Two levers and a snap plate inside a switch need pivots. One pin design should serve both places, 2,400 a year in all.

Each pin stands out from one side of a 3 mm steel plate with an 8.2 mm hole; the back of the plate is free for a nut. Distances are from the plate's face:

- **Left:** a lever from 0.3 to 10.3 mm and a snap plate from 10.6 to 15.6 mm. Both have 14.1 mm bores and must turn independently. A flat guide sweeps across the pin's end, 20.1 mm out.
- **Right:** one lever with the same bore, from 3 to 13 mm.

The pin must keep the levers on, and tightening it must not clamp them. The worst loads are about 0.8 kN at 13 mm on the left and 1.3 kN at 8 mm on the right, either way some 10.4 N m. The pivots are greased and work in a dry box.

The levers must stay free however hard the pin is tightened. So the nut pulls a shoulder against the plate, and the journal's length alone sets the play.

- **Journal:** 14 mm diameter and 16 mm long. On the left that leaves 0.4 mm beyond the snap plate.
- **Head:** a 22 mm hexagon that retains the levers and takes a spanner. It is only 3 mm thick and ends at 19 mm, 1.1 mm short of the guide.
- **Stud:** M8, 14 mm long. Its first 2 mm are plain, so a smooth root and not a thread locates the pin in the hole.

Bending stress in the journal is 10,400 / 269 = 39 MPa. The stud is weaker, so the clamped shoulder should carry the bending. That takes 10.4 N m / 2.35 mm = 4.4 kN of preload, or 4,400 / 36.6 = 120 MPa in the thread.

The pin is turned from hexagon bar, so the head needs no milling, and journal and stud are cut in one set-up and run true to each other. Free-cutting steel suits this, with zinc plating.

The part in build123d (millimetres):

```python
"""Pivot pin."""

from build123d import *

M8 = 8
PIVOT_D = 14
PIVOT_L = 16
PIVOT_HEX = 22
PIVOT_HEAD = 3
STUD_L = 14
UP = (Align.CENTER, Align.CENTER, Align.MIN)
DOWN = (Align.CENTER, Align.CENTER, Align.MAX)


def hexagon(flats, height):
    with BuildPart() as bar:
        with BuildSketch():
            RegularPolygon(flats / 2, 6, major_radius=False)
        extrude(amount=height)
    return bar.part


def stud_post(d, length):
    """A post on an M8 stud, whose plain root locates it in the plate."""
    with BuildPart() as post:
        Cylinder(d / 2, length, align=UP)
        Cylinder(M8 / 2, STUD_L, align=DOWN)
        chamfer(post.edges().sort_by(Axis.Z)[0], 0.8)
    return post.part


with BuildPart() as pin:
    add(stud_post(PIVOT_D, PIVOT_L))
    add(Pos(Z=PIVOT_L) * hexagon(PIVOT_HEX, PIVOT_HEAD))

result = pin.part
```
